A toy car's gearbox steps its speed down between two parallel pins 12 mm apart. The same gear is used at two places in the train, so 400,000 are needed a year.

Requirements, with heights from the gear's lower face:
- Run loose on a 2 mm steel pin, greased, at up to 593 rpm. One pin is knurled to 2.1 mm at the end where the gear goes on.
- Be driven by 14 teeth, module 0.5, shifted +0.25, which are present from 0 to 2.1 mm.
- Drive 34 teeth, module 0.5, shifted -0.25, which lie between 2.25 and 4.35 mm. At the more heavily loaded place they are 2.1 mm wide.
- Stay below the next part, at 4.75 mm.
- Pass on 40 mN m at the driven gear when the car's wheel is held fast.

The 12 mm centres and the mating teeth settle the counts: 34 teeth on the driven side and 14 on the driving side, a step of 2.43. I mould both in one piece of acetal, which needs no bearing bush on steel.

The large gear is 1.6 mm thick, so it stays inside the driver's 2.1 mm and clears the gear that starts at 2.25. The small teeth continue to 4.6 mm, past the whole width of the driven gear, and leave 0.15 mm of end play.

The small teeth see the worst load. At stall they push with 40/8.5 = 4.7 N over 2.1 mm of width, about 15 MPa at the root, which acetal carries. The +0.25 shift thickens these 14 teeth at their roots, and the large gear gives up the same amount.

The 2.15 mm bore passes the knurl and is countersunk below so that the gear drops onto its pin.

The part in FreeCAD (millimetres):

```python
"""Compound gear."""

import math
import FreeCAD as App
import Part
from FreeCAD import Vector

MODULE, PRESSURE_ANGLE, TOOTH_THINNING = 0.5, 20, 0.06
SMALL_TEETH = 14
LARGE_TEETH = 34
SPUR_SHIFT = 0.25
GEAR_BORE = 2.15
GEAR_T = 1.6
COMPOUND_H = 4.6


def polar(radius, angle):
    return Vector(radius * math.cos(math.radians(angle)), radius * math.sin(math.radians(angle)), 0)


def gear_outline(teeth, shift):
    """Involute teeth, the first one on +x."""
    alpha = math.radians(PRESSURE_ANGLE)
    pitch_r = MODULE * teeth / 2
    base_r, root_r = pitch_r * math.cos(alpha), pitch_r + MODULE * (shift - 1.25)
    tip_r = pitch_r + MODULE * (shift + 1)
    thickness = MODULE * (math.pi / 2 + 2 * shift * math.tan(alpha)) - TOOTH_THINNING
    foot_r = root_r + 0.2 * MODULE
    flank_r = max(base_r, foot_r)
    mid_r = (flank_r + tip_r) / 2

    def flank(radius, middle, way):
        angle = math.acos(min(1, base_r / radius))
        half = thickness / 2 / pitch_r + math.tan(alpha) - alpha - math.tan(angle) + angle
        return polar(radius, middle + way * math.degrees(half))

    step = 360 / teeth
    curves = []
    for middle in (k * step for k in range(teeth)):
        if flank_r > foot_r:
            curves.append(Part.LineSegment(flank(foot_r, middle, -1), flank(flank_r, middle, -1)))
        curves.append(Part.Arc(*[flank(r, middle, -1) for r in (flank_r, mid_r, tip_r)]))
        curves.append(Part.LineSegment(flank(tip_r, middle, -1), flank(tip_r, middle, 1)))
        curves.append(Part.Arc(*[flank(r, middle, 1) for r in (tip_r, mid_r, flank_r)]))
        if flank_r > foot_r:
            curves.append(Part.LineSegment(flank(flank_r, middle, 1), flank(foot_r, middle, 1)))
        curves.append(Part.Arc(flank(foot_r, middle, 1), polar(root_r, middle + step / 2), flank(foot_r, middle + step, -1)))
    return Part.Face(Part.Wire([curve.toShape() for curve in curves]))


large = gear_outline(LARGE_TEETH, -SPUR_SHIFT).extrude(Vector(0, 0, GEAR_T))
small = gear_outline(SMALL_TEETH, SPUR_SHIFT).extrude(Vector(0, 0, COMPOUND_H))
gear = large.fuse(small).removeSplitter()
gear = gear.cut(Part.makeCylinder(GEAR_BORE / 2, COMPOUND_H))
gear = gear.cut(Part.makeCone(GEAR_BORE / 2 + 0.3, GEAR_BORE / 2, 0.3))

result = gear
Part.show(result)
```
